A toy's remote control gets a contrasting grip on the front of its handle, at the side where x is positive. Datum: middle of the handset's base, on the joint between its ABS front and rear shells; x sideways, z up.

- The front shell's surface is a superellipse with an exponent of about 3.3. Half width and depth: 17.6 and 9.9 mm at z 1.5; 19.3 and 10.9 at z 7; 20 and 11.2 at z 16; 19.2 and 11.2 at z 27; 16.6 and 11.2 at z 38; 16.8 and 11.2 at z 44.5; 19.2 and 12.3 at z 49.
- The shell has a round 2.4 mm hole at x 13, z 24, and a slot 2.4 x 3.0 mm, long in z, at x 13, z 32. Both are open to the inside.
- A round key, 7.6 mm across, sits at x 0, z 38.3. The grip must not cover the rear shell.

It should feel ribbed under a child's fingers and stay on for good. 200,000 a year.

A thin cover that follows the handle needs little material and adds little to a small hand's reach. Moulded in ABS, it can be joined to the ABS shell with solvent cement.

It lies 0.13 mm off the shell, so two curved mouldings do not rock on each other, and its face is 1.1 mm above it. That makes a skin of about 1 mm. It covers z 3.6 to 46.5 and ends at the shells' joint. Its inner edge is a curve that keeps at least 7.6 mm from the middle, clear of the key.

Four rounded ribs, 2.8 mm wide at the joint and 2.5 mm on the front, rise another 0.6 mm for the fingers. Two pegs of 2.34 mm go through the shell: the one in the round hole locates the grip, while the slot takes up differences in shrinkage. The pegs are 0.06 mm thinner than the hole and the slot are wide, which leaves 0.03 mm on each side as room for cement.

The model, in FreeCAD:

```python
"""Right grip."""

import math

import FreeCAD as App
import Part
from FreeCAD import Vector

DRAFT = 0.7
GAP = 0.13
GLUED = 0.06
PEG = 2.4
HANDSET = [(z, -w, w, front, back, n) for z, w, front, back, n in [
    (0, 15, 8, 9, 3), (1.5, 17.6, 9.9, 11, 3.2), (7, 19.3, 10.9, 12, 3.3), (16, 20, 11.2, 12, 3.3), (27, 19.2, 11.2, 12, 3.3), (38, 16.6, 11.2, 12, 3.3),
    (44.5, 16.8, 11.2, 12, 3.4), (49, 19.2, 12.3, 12, 3.5), (55, 23.2, 13.3, 12, 3.7), (64, 24.7, 13.6, 12, 3.7), (73, 23.5, 13.3, 12, 3.5),
    (79, 20.2, 11.8, 11, 3), (82.4, 16.4, 9.4, 9.4, 2.4)]]
GRIP = [(16.6, 46.5, 0.5), (7.6, 34, 20), (7.6, 12.5, 14), (17.6, 3.6, 1), (28, 3.6), (28, 46.5)]
GRIP_RIBS = [(12.5, 35.5), (10.3, 28), (10, 19.5), (11.5, 11.3)]
GRIP_PEGS = [(13, 24), (13, 32)]


def rect(a0, a1, b0, b1, r=0):
    return [(a0, b0, r), (a1, b0, r), (a1, b1, r), (a0, b1, r)]


def outline(corners, w, grow=0):
    """The wire across y at w, through rounded corners and grown outward."""
    points = [Vector(c[0], c[1], 0) for c in corners]
    sense = math.copysign(1, sum(p.cross(q).z for p, q in zip(points, points[1:] + points[:1])))
    arcs = []
    for k, corner in enumerate(corners):
        come = (points[k] - points[k - 1]).normalize()
        go = (points[(k + 1) % len(points)] - points[k]).normalize()
        half = math.atan2(come.cross(go).z, come.dot(go)) / 2
        point = points[k] + Vector(come.y + go.y, -come.x - go.x, 0).normalize() * (sense * grow / math.cos(half))
        r = max(corner[2] + grow * math.copysign(1, half * sense), 0.3) if corner[2:] and corner[2] else 0
        reach = r * math.tan(abs(half))
        crest = (go - come).normalize() * (r / math.cos(half) - r)
        arcs.append((r, [Vector(p.x, w, p.y) for p in (point - come * reach, point + crest, point + go * reach)]))
    edges = []
    for (r, arc), (_, after) in zip(arcs, arcs[1:] + arcs[:1]):
        if r:
            edges.append(Part.Arc(*arc).toShape())
        edges.append(Part.LineSegment(arc[2], after[0]).toShape())
    return Part.Wire(edges)


def prism(corners, w0, w1):
    """The outline drawn along y from w0 to w1, narrowing by the draft."""
    inset = abs(w1 - w0) * math.tan(math.radians(DRAFT))
    return Part.makeLoft([outline(corners, w0), outline(corners, w1, -inset)], True, True)


def running(steps):
    """The sums of the steps so far, from 0."""
    run = [0]
    for step in steps:
        run.append(run[-1] + step)
    return run


def along(rows, count):
    """Rows at even steps, on curves that pass through the given ones and never overshoot them."""
    steps = [math.hypot(b[0] - a[0], max(abs(v - u) for u, v in zip(a[1:5], b[1:5]))) for a, b in zip(rows, rows[1:])]
    rates = [[(v - u) / h for u, v in zip(a, b)] for a, b, h in zip(rows, rows[1:], steps)]
    slopes = [rates[0], *([2 * p * q / (p + q) if p * q > 0 else 0 for p, q in zip(a, b)] for a, b in zip(rates, rates[1:])), rates[-1]]
    run, out = running(steps), []
    for i in range(count):
        s = run[-1] * i / (count - 1)
        k = min(sum(r <= s for r in run), len(steps)) - 1
        t, h = (s - run[k]) / steps[k], steps[k]
        out.append([(1 + 2 * t) * (1 - t) ** 2 * a + t * (1 - t) ** 2 * h * p + t * t * (3 - 2 * t) * b + t * t * (t - 1) * h * q
                    for a, b, p, q in zip(rows[k], rows[k + 1], slopes[k], slopes[k + 1])])
    return out


def spline(points, start, end):
    """The cubic spline through points at parameters 0, 1, 2..., with the given end derivatives."""
    first, last = points[0] + start * (1 / 3), points[-1] - end * (1 / 3)
    poles = [p * 6 for p in points[1:-1]]
    poles[0] = poles[0] - first * 1.5
    poles[-1] = poles[-1] - last * 1.5
    pivots = [3.5] + [4.0] * (len(poles) - 2) + [3.5]
    for k in range(1, len(poles)):
        poles[k] = poles[k] - poles[k - 1] * (1 / pivots[k - 1])
        pivots[k] -= 1 / pivots[k - 1]
    poles[-1] = poles[-1] * (1 / pivots[-1])
    for k in range(len(poles) - 2, -1, -1):
        poles[k] = (poles[k] - poles[k + 1]) * (1 / pivots[k])
    curve = Part.BSplineCurve()
    curve.buildFromPolesMultsKnots(
        [points[0], first, *poles, last, points[-1]],
        [4] + [1] * (len(points) - 2) + [4],
        [float(k) for k in range(len(points))], False, 3)
    return curve.toShape()


def section(row, lean, tilt):
    """Half a superellipse in front of the seam, leaning in for draft."""
    z, a0, a1, high, _, n = row
    half, fine = (a1 - a0) / 2, []
    for k in range(201):
        across = math.cos(k * math.pi / 200)
        rise = high * math.sin(k * math.pi / 200) ** (2 / n) if k % 200 else 0
        fine.append(Vector(a0 + half + (half - lean * rise) * math.copysign(abs(across) ** (2 / n), across), -rise, z + tilt * rise))
    run = running([(b - a).Length for a, b in zip(fine, fine[1:])])
    points = [fine[0]]
    for k in range(1, 12):
        s = run[-1] * k / 12
        i = sum(r <= s for r in run) - 1
        points.append(fine[i] + (fine[i + 1] - fine[i]) * ((s - run[i]) / (run[i + 1] - run[i])))
    points.append(fine[-1])
    start, end = [Vector(-lean, -way, way * tilt).normalize() * (run[-1] / 12) for way in (1, -1)]
    return spline(points, start, end)


def skin(rows, grow=0):
    """The solid in front of the seam, lofted up through the rows and grown or shrunk all round."""
    fine, laid = along(rows, 900), along(rows, 2 * len(rows) - 1)
    low, high = rows[0][0], rows[-1][0]
    for row in laid if grow else []:
        row[0] += grow * (2 * (row[0] - low) / (high - low) - 1)
        near = [(f, math.copysign(math.sqrt(max(grow ** 2 - (f[0] - row[0]) ** 2, 0)), grow)) for f in fine if abs(f[0] - row[0]) <= abs(grow) + 1e-6]
        for i, out in ((1, -1), (2, 1), (3, 1)):
            row[i] = out * (max if grow > 0 else min)(out * f[i] + reach for f, reach in near)
    slope, curves = math.tan(math.radians(DRAFT + 0.3)), []
    for k, row in enumerate(laid):
        a, b = laid[max(k - 1, 0)], laid[min(k + 1, len(laid) - 1)]
        steep = min(math.hypot(1, max(abs(b[1] - a[1]), abs(b[2] - a[2])) / (b[0] - a[0])), 4)
        curves.append(section(row, slope * steep, slope * 0.7 * (1 - 2 * (row[0] - laid[0][0]) / (laid[-1][0] - laid[0][0]))))
    cover = Part.makeLoft([Part.Wire([c]) for c in curves], False, False, False, 8).Faces[0]
    rims = sorted(cover.Edges, key=lambda e: abs(e.CenterOfMass.y))
    chords = [Part.Edge(e.Vertexes[0], e.Vertexes[1]) for e in rims[2:]]
    seam = Part.Face(Part.Wire([rims[0], chords[0], rims[1], chords[1]]))
    ends = [Part.Face(Part.Wire([e, c])) for e, c in zip(rims[2:], chords)]
    solid = Part.Solid(Part.Shell([cover, seam, *ends]))
    solid.fix(1e-6, 1e-7, 1e-3)
    return solid


def inlay(rows, zone, under, over, pegs=()):
    """A cover that follows a front shell, with pegs (x, z, y of the tip) that are cemented into it."""
    core = skin(rows, under)
    for x, z, tip in pegs:
        core = core.cut(Part.makeCylinder((PEG - GLUED) / 2, tip + 40, Vector(x, tip, z), Vector(0, -1, 0)))
    return skin(rows, over).common(zone).cut(core)


def make_right_grip():
    outer, inner = skin(HANDSET, 1.7), skin(HANDSET, 0.6)
    ribs = [prism(rect(x, 28, z - 1.4, z + 1.4, 1.1), 0, -16).common(outer).cut(inner) for x, z in GRIP_RIBS]
    grip = inlay(HANDSET, prism(GRIP, 0, -16), GAP, 1.1, [(x, z, -7) for x, z in GRIP_PEGS])
    return grip.multiFuse(ribs).removeSplitter()


result = make_right_grip()
Part.show(result)
```
